A lever hub is keyed and clamped on the 42 mm end of a shaft, beside a seated patient's knee, and this part has to stop it from creeping off the end. The hub's outer face lies flush with the shaft's end; measured from the axis, the hub's bore has a radius of 21 mm and its keyway reaches out to 24.3 mm. In the shaft's end is an M10 thread, 20 mm deep. The clamped hub carries all the torque, which leaves only stray side pull for this part. Clothing and hands brush past it indoors, so nothing may catch. 60 a year.

To hold the hub, the part only has to overlap its bore. A disc of 48 mm does that by 2 mm inside its chamfer, except at the keyway, whose end it nearly covers.

It is 7 mm thick because an M10 countersunk head has to vanish in it: the countersink, from 22.5 to 11 mm, is 5.75 mm deep and leaves a short cylindrical edge below. An M10 × 25 screw then reaches 18 mm into the 20 mm thread. With the head flush, the outside is one flat face, and 1 mm chamfers take the sharpness off the rim.

The disc is turned from C45 bar, drilled and countersunk in a jig, and blackened. It needs no spigot, since the screw centres it well enough.

The model, in FreeCAD:

```python
"""Hub cap."""

import FreeCAD as App
import Part
from FreeCAD import Vector

HUB_CAP = (48, 7)
CLEAR = {3: 3.4, 4: 4.5, 5: 5.5, 6: 6.6, 8: 9, 10: 11}
SINK = {3: 6.8, 6: 13.5, 8: 18, 10: 22.5}
NZ = Vector(0, 0, -1)

diameter, length = HUB_CAP
edge = 1

piece = Part.makeCylinder(diameter / 2, length)
rims = [e for e in piece.Edges if isinstance(e.Curve, Part.Circle)]
piece = piece.makeChamfer(edge, rims)

at = Vector(0, 0, length)
hole = Part.makeCylinder(CLEAR[10] / 2, length, at, NZ)
sink = Part.makeCone(SINK[10] / 2, 0, SINK[10] / 2, at, NZ)

result = piece.cut(hole).cut(sink).removeSplitter()
Part.show(result)
```
